An unpowered robot wheel that also slides sideways is built from two halves that trap nine free-turning rollers; this is the half nearer the robot. Take the wheel's axis and the face where the halves meet as datum. The rollers lie tangentially, evenly spaced, in that face on a 43.5 mm radius. Each is a barrel 15 mm across at the middle, 22.4 mm long over its bearing, on a 3 x 28 mm pin, and its outside runs on the wheel's 51 mm radius. A 24 mm hub, fixed to the other half, passes through the middle. Three 2.9 x 13 mm tapping screws on a 28 mm radius, midway between rollers, enter the other half's pilot holes, 6.7 mm deep. The frame begins 17.5 mm behind the datum face. The wheel may see 200 N for a moment. Twenty a year.

Nine pockets and nine half-grooves in one face would be slow to mill, but they print without support when that face is up. I use PETG, 7 mm thick and 98 mm across, so the rollers stand 2 mm proud of the rim.

Each pocket is 22.8 mm long, which leaves the roller 0.4 mm of end play. Its floor follows the barrel's curve with 0.8 mm of room. That keeps the spokes about 3.9 mm wide at their roots; a straight floor would leave 3.1.

The pins lie in grooves of 3.3 mm diameter, half in each wheel half, with 2.6 mm of pin held at each end. If one roller takes all 200 N, each groove end carries 50 N on roughly 4 mm², or 13 MPa, which PETG bears briefly.

The screw holes are 3.4 mm and lie on the spokes' centre lines. Through 7 mm of plastic the 13 mm screw reaches 6 mm into the other half, short of the pilot's end. The middle is opened to 26 mm to clear the hub.

CAD program (build123d, mm):

```python
"""Omni inner half, about the wheel's axis; +z points away from the robot, and the face where the halves meet is at z = -1.5."""

import math
from build123d import *

M3_CLEAR = 3.4
PRINT_PLAY = 0.3
WHEEL_R = 51
WHEEL_WEB = 6
HUB_D = 24
ROLLERS = 9
ROLLER_CIRCLE_R = 43.5
ROLLER_L = 22
ROLLER_R = WHEEL_R - ROLLER_CIRCLE_R
OMNI_R, OMNI_HALF, OMNI_BACK, ROLLER_END_PLAY, ROLLER_ROOM = 49, 7.5, 7, 0.4, 0.8
OMNI_PARTING = WHEEL_WEB - OMNI_HALF
PIN_D, PIN_L = 3, 28
OMNI_SCREWS = 3
OMNI_SCREW_R = 28
DOWN = Align.CENTER, Align.CENTER, Align.MAX


def roller_places():
    return [Rot(0, 0, k * 360 / ROLLERS) * Pos(ROLLER_CIRCLE_R, 0, OMNI_PARTING) * Rot(90, 0, 0) for k in range(ROLLERS)]


def omni_screw_places():
    return [Rot(0, 0, 180 / ROLLERS + k * 360 / OMNI_SCREWS) * Pos(OMNI_SCREW_R, 0, OMNI_PARTING) for k in range(OMNI_SCREWS)]


def omni_half(thickness):
    """One half of the spoked disc, with a pocket for each roller and half a groove for its pin."""
    end, belly = ROLLER_L / 2 + ROLLER_END_PLAY, ROLLER_R + ROLLER_ROOM
    shoulder = roller_radius(end) + ROLLER_ROOM
    with BuildSketch() as pocket:  # its floor follows the barrel, which leaves the spokes their roots
        with BuildLine():
            Polyline((-shoulder, end), (belly, end), (belly, -end), (-shoulder, -end))
            ThreePointArc((-shoulder, -end), (-belly, 0), (-shoulder, end))
        make_face()
        fillet(pocket.vertices().group_by(Axis.X)[0], ROLLER_ROOM)
    with BuildPart() as half:
        with BuildSketch(Plane.XY.offset(OMNI_PARTING)):
            Circle(OMNI_R)
            with PolarLocations(ROLLER_CIRCLE_R, ROLLERS):
                add(pocket.sketch, mode=Mode.SUBTRACT)
        extrude(amount=thickness)
        with Locations(*roller_places()):
            Cylinder((PIN_D + PRINT_PLAY) / 2, PIN_L + 2 * PRINT_PLAY, mode=Mode.SUBTRACT)
    return half.part


def roller_radius(z):
    """The barrel follows the wheel's circle."""
    return math.sqrt(WHEEL_R**2 - z**2) - ROLLER_CIRCLE_R


with BuildPart() as half:
    add(omni_half(-OMNI_BACK))
    Cylinder(HUB_D / 2 + 1, 2 * OMNI_HALF, align=DOWN, mode=Mode.SUBTRACT)
    with Locations(*omni_screw_places()):
        Cylinder(M3_CLEAR / 2, OMNI_BACK, align=DOWN, mode=Mode.SUBTRACT)

result = half.part
```
